A robot arm's turret needs a hub that joins it to its ring gear and runs in a crossed roller bearing of 140 bore, 25 wide; heights count from the bearing's top face. The gear fills the bearing's bore up to −8 and has twelve M8 clearance holes on a 120 circle, a 155 mm lip seal runs at 7 to 22, its fixed retainer ends at 38, and the turret's sole lies at 58, with an 80 bore 4 deep, twelve M8 threads on a 172 circle, 15° off the gear's holes, and a 12 mm dowel hole 80 from the axis, midway between two threads. The turret must also clamp the 66 × 3 flange of a 62 mm cable tube, peak loads are 1,200 N m of torque and 1,500 N m of tilt, there is oil below the seal, and 1,000 are needed a year.

Bearing, seal and screws all ask for steel, so I turn the hub from hollow C45 bar. The 140 journal is only 7 mm long. It ends 1 mm short of the gear, so the gear's screws clamp the bearing's inner ring and not the hub.

The 155 track is induction-hardened and ground together with the journal. Above it a 200 mm flange starts at 39, 1 mm clear of the retainer.

The turret's screws come from below. Their counterbores begin 78.75 mm from the axis, just outside the track's 77.5, and 10.5 mm of steel lie under the heads. Tilt adds 4 × 1,500 / (12 × 0.172) = 2.9 kN to the most loaded screw, which an M8 carries easily.

A spigot of 79.9 centres the turret. The recess in it is 67 wide and goes down to 57.4 ± 0.05, which is 4.3 deep. A 62 × 2 O-ring of NBR lies there under the tube's 3 mm flange, is squeezed to 1.6 and presses the flange against the turret, 0.3 above the spigot's end.

Steel alone would not surely clamp that flange. A recess floor 1 mm above the turret's sole would leave 4 − 1 = 3.0 mm for 3 mm of flange; with ±0.1 on each of the three sizes, the flange would be up to 0.3 loose or hold the turret up to 0.3 off the hub. Under the flange, ±0.1 on the flange and on the turret's bore and ±0.05 on the recess leave the ring 1.35 to 1.85, so it is always squeezed, by 0.15 to 0.65. A cord of 1.5 in a recess 0.4 shallower could keep only 0.05 of squeeze, less than the cord's own tolerance of some 0.08.

The model of the hub, in build123d:

```python
"""J1 hub."""

import math
from typing import NamedTuple
from build123d import *

TOP = Plane.XY
FRONT = Plane.YZ
CENTRE = (0, 0)
PITCH = {3: 0.5, 4: 0.7, 5: 0.8, 6: 1, 8: 1.25, 10: 1.5, 12: 1.75, 16: 2}
TAP_DRILL = {3: 2.5, 4: 3.3, 5: 4.2, 6: 5, 8: 6.8, 10: 8.5, 12: 10.2, 16: 14}
CLEARANCE = {3: 3.4, 4: 4.5, 5: 5.5, 6: 6.6, 8: 9, 10: 11, 16: 18}
COUNTERBORE = {3: 6.2, 4: 7.8, 5: 9.5, 6: 11, 8: 14.5, 10: 17.5, 16: 25}
DRILL_POINT = 140
SPIGOT_SLIP = 0.05
SHIM = 0.5  # behind both gears of each hypoid and bevel pair; picked at assembly for contact and backlash
GEAR_GAP = 1  # between a ring gear and its hub, so that they clamp their bearing even with the whole shim peeled off


def polar(radius, angle, about=CENTRE):
    return about[0] + radius * math.cos(math.radians(angle)), about[1] + radius * math.sin(math.radians(angle))


def bolt_circle(d, count, first=0, about=CENTRE):
    return [polar(d / 2, first + k * 360 / count, about) for k in range(count)]


def chamfered(profile):
    """The points (r, z) of a turned profile; a third number chamfers its corner, and a fourth is that chamfer's second leg."""
    points = []
    for before, (r, z, *size), after in zip(profile[-1:] + profile[:-1], profile, profile[1:] + profile[:1]):
        if not size:
            points.append((r, z))
        for other, leg in zip((before, after), 2 * size):
            share = leg / math.dist((r, z), other[:2])
            points.append((r + (other[0] - r) * share, z + (other[1] - z) * share))
    return points


def half_section(profile, plane=TOP):
    """The face that is revolved about the plane's normal."""
    return plane * Face(Wire.make_polygon([(r, 0, z) for r, z in chamfered(profile)]))


class Side(NamedTuple):
    """A face at a level of a plane; it looks along (1) or against (-1) the plane's normal."""
    plane: Plane
    level: float
    way: int = 1

    def sunk(self, depth):
        return Side(self.plane, self.level - self.way * depth, self.way)

    def at(self, point=CENTRE, down=0, turn=0):
        """A place on the face, or down below it, with z out of the metal."""
        spot = Pos(*point, self.sunk(down).level)
        return self.plane.location * spot * Rot(0, 0, turn) * Rot(0 if self.way > 0 else 180, 0, 0)


def drill_tip(d, angle=DRILL_POINT):
    return d / 2 / math.tan(math.radians(angle / 2))


class Holes(NamedTuple):
    name: str
    side: Side
    points: list
    d: float
    depth: float
    head_d: float = 0  # counterbore
    head_depth: float = 0
    reamed: bool = False
    angle: float = DRILL_POINT

    @property
    def drill(self):
        return round(self.d - self.reamed * (0.2 if self.d <= 13 else 0.5), 1)

    def solids(self):
        r, head = self.d / 2, self.head_d / 2
        mouth = [(r, -self.head_depth), (head, -self.head_depth), (head, 0.5)] if head else [(r, 0.5)]
        end = [(0, -self.depth - drill_tip(self.d, self.angle))]
        if self.reamed:  # the drill goes 2 deeper
            core = self.drill / 2
            end = [(0, -self.depth - 2 - drill_tip(self.drill)), (core, -self.depth - 2), (core, -self.depth)]
        solid = Solid.revolve(half_section([*end, (r, -self.depth), *mouth, (0, 0.5)]), 360, Axis.Z)
        return [self.side.at(point) * solid for point in self.points]


class Taps(NamedTuple):
    name: str
    side: Side
    points: list
    size: int
    depth: float

    @property
    def drilled(self):
        return self.depth + 2.5 * PITCH[self.size]

    def solids(self):
        core, r = TAP_DRILL[self.size] / 2, self.size / 2
        profile = [(0, -self.drilled - drill_tip(2 * core)), (core, -self.drilled), (core, -self.depth), (r, -self.depth),
                   (r, 0.5), (0, 0.5)]
        solid = Solid.revolve(half_section(profile), 360, Axis.Z)
        return [self.side.at(point) * solid for point in self.points]


def screw_holes(name, side, points, size, depth, sunk=0):
    """Clearance holes through depth, counterbored by sunk."""
    return Holes(name, side, points, CLEARANCE[size], depth + 0.5, COUNTERBORE[size] if sunk else 0, sunk)


def radial(plane, angle, radius):
    """The side that looks out from the plane's normal at an angle; its y runs along that normal."""
    return Side(Plane(plane.location * Rot(0, 0, angle) * FRONT.location), radius)


def zero_mark(side, point):
    """Each axis has a dimple on both of its links; the two stand in line at zero"""
    return Holes("zero mark", side.sunk(-1), [point], 3, 2.5, angle=118)


def machine(cuts):
    if cuts:
        add([solid for cut in cuts for solid in cut.solids()], mode=Mode.SUBTRACT)


DOWEL_DEEP = 10  # the large dowels, in each of their two pieces


class Bearing(NamedTuple):
    bore: float
    d: float
    width: float

    @property
    def middle(self):
        return (self.bore + self.d) / 4


J1_BEARING = Bearing(140, 200, 25)
FLANKS = {1: 32, -1: 10}  # pressure angles of the pinion's flanks that look to its heel and to its toe
LAPPED_BACKLASH = 0.02


class Hypoid(NamedTuple):
    """A lapped pair with a parallel pinion and a flat ring.
    The pinion's z counts from the foot of the offset, the ring's from the pinion's axis."""
    starts: int
    teeth: int
    offset: float
    radius: float  # of the pinion's pitch cylinder
    thread: tuple  # z at the pinion's toe and heel
    face: tuple  # r at the ring's toe and heel
    shaft: list  # the pinion's profile behind the heel
    key: tuple  # shaft, middle, length
    back: list  # the ring's profile behind the teeth
    nut: int  # the size of the pinion's lock nut
    hand: int = 1  # the side to which the pinion is offset

    @property
    def ratio(self):
        return self.teeth / self.starts

    @property
    def advance(self):
        """The pinion's lead per radian, with which the flanks slide along each other in the middle of the face."""
        return self.offset / (self.ratio - math.sqrt((sum(self.face) / 2) ** 2 - self.offset ** 2) / self.radius)

    @property
    def module(self):
        return 2 * self.advance / self.starts

    def height(self, modules):
        return self.radius + modules * self.module

    def flank(self, side, r):
        """How far a flank of the pinion lies along its axis from the middle of the tooth."""
        return side * (math.pi * self.module / 4 - (r - self.radius) * math.tan(math.radians(FLANKS[side])))

    def generated(self, side, out, high):
        """The point of the ring, at a radius and a height, that a flank of the pinion generates."""
        rolling, lean, across = self.advance * self.ratio, side * math.tan(math.radians(FLANKS[side])), 0
        for _ in range(40):
            r, along = math.hypot(across, high), math.sqrt(out ** 2 - (self.offset + across) ** 2)
            slope = self.advance * high / r ** 2 - lean * across / r
            across -= (self.offset + across - rolling + slope * along) / (1 - lean * along / high)
        travel = along - self.advance * math.atan2(across, high) - self.flank(side, r) - side * LAPPED_BACKLASH / 2
        return Vector(*polar(out, self.hand * math.degrees(math.atan2(self.offset + across, along) + travel / rolling)), high)


J1_WHEEL_Z = 126
J1_RING_BACK = 38
J1_RING_END = 55
J1_RING_WEB = 24
THREAD_ENDS = {"J1": 217, "J4": 161.5, "J5": 209, "J6": 209}
J1_SET = Hypoid(3, 45, 36, 19, (52, 88), (68, 90),
                [(21.3, 88), (22.5, 91), (22.5, J1_WHEEL_Z - SHIM), (15, J1_WHEEL_Z - SHIM), (15, THREAD_ENDS["J1"], 1)], (30, 140, 25),
                [(90, 33, 1), (77, 35), (77, J1_RING_BACK - SHIM), (70, J1_RING_BACK - SHIM), (70, J1_RING_END, 1), (50, J1_RING_END, 1),
                 (50, J1_RING_WEB, 1), (67.5, J1_RING_WEB)], 6)
J1_AXLE = (J1_SET.offset, 193)  # the hypoid pinion, seen from the right
J1_BEARING_Z = J1_AXLE[1] + J1_RING_BACK
J1_RING_BOLTS = bolt_circle(120, 12, 15)
J1_TOP = J1_BEARING_Z + J1_BEARING.width
HUB_FLANGE, HUB_TOP, J1_HUB_END = 39, 58, J1_AXLE[1] + J1_RING_END + GEAR_GAP - J1_TOP
TURRET_BOLTS = bolt_circle(172, 12)  # from below, with their heads on the steel hub
TURRET_DOWEL = [polar(80, -45)]
TUBE_FLANGE_R = 33
TUBE_RECESS = HUB_TOP - 0.6  # within 0.05; an O-ring of 2 cord lies here, squeezed to 1.6, and presses the tube's flange against the turret
J1_HUB = [(50, J1_HUB_END, 0.5), (70, J1_HUB_END, 0.5), (70, 0), (77.5, 0, 1), (77.5, HUB_FLANGE), (100, HUB_FLANGE, 1), (100, 44), (96, 48),
          (96, HUB_TOP), (40 - SPIGOT_SLIP, HUB_TOP), (40 - SPIGOT_SLIP, HUB_TOP + 3.7, 0.5), (TUBE_FLANGE_R + 0.5, HUB_TOP + 3.7),
          (TUBE_FLANGE_R + 0.5, TUBE_RECESS), (31.05, TUBE_RECESS, 0.5), (31.05, 45), (50, 37)]
J1_HUB_CUTS = [Taps("ring gear bolts", Side(TOP, J1_HUB_END, -1), J1_RING_BOLTS, 8, 15),
               screw_holes("turret bolts", Side(TOP, HUB_FLANGE, -1), TURRET_BOLTS, 8, HUB_TOP - HUB_FLANGE, 8.5),
               Holes("turret dowel", Side(TOP, HUB_TOP), TURRET_DOWEL, 12, DOWEL_DEEP, reamed=True)]
J1_HUB_MARK = zero_mark(radial(TOP, 0, 100), (0, 42))


def point(place, *spot):
    return [round(v, 3) for v in (place * Pos(*spot or (0, 0, 0))).position]


profile = J1_HUB
cuts = [*J1_HUB_CUTS, J1_HUB_MARK]

with BuildPart() as piece:
    revolve(half_section(profile), Axis.Z)
    machine(cuts)

result = piece.part
```
